Hair and dust must be kept out of the bearings at both ends of a robot vacuum's main roller, which turns at 1,200 rpm. Each end of the roller is a flat flange 25 mm across: at the driven end it faces a fixed ring, 13.4 mm inside and 19.8 mm outside, across a gap of 1.5 mm, with an 8 mm shaft through the middle; at the other end it faces a flat block across 1.6 mm, round a 3 mm pin. The seal is glued to the flange and turns with the roller. One seal should suit both ends, and 100,000 are required a year.

A soft ring in the gap stops hair with little drag, and it tolerates dust that would cut a rubber lip. Wool-like felt does this dry, and a steel-rule die cuts it from sheet.

- **Thickness:** 1.5 mm fills the gap at the driven end, where the ball bearing is, and leaves only 0.1 mm at the other.
- **Outside:** 20 mm covers the fixed ring's whole 19.8 mm face and stays within the 25 mm flange.
- **Inside:** 12 mm is smaller than the ring's 13.4 mm opening, so the felt bears on the full 3.2 mm of its face. It also clears the 8 mm shaft, which drives the roller and turns with it, by 2 mm all round, so that the felt passes freely over the shaft's end when the roller is slid on.

At its outer edge it rubs at 1.3 m/s under almost no pressure, so it should stay cool; its life is to be tested. Being plain and flat, it fits either end and either way round.

The part in FreeCAD (millimetres):

```python
"""Roller felt."""

import FreeCAD as App
import Part
from FreeCAD import Vector


def disc(d, z0, z1, x=0, y=0):
    return Part.makeCylinder(d / 2, z1 - z0, Vector(x, y, z0))


felt = disc(20, 0, 1.5).cut(disc(12, 0, 1.5))

result = felt
Part.show(result)
```
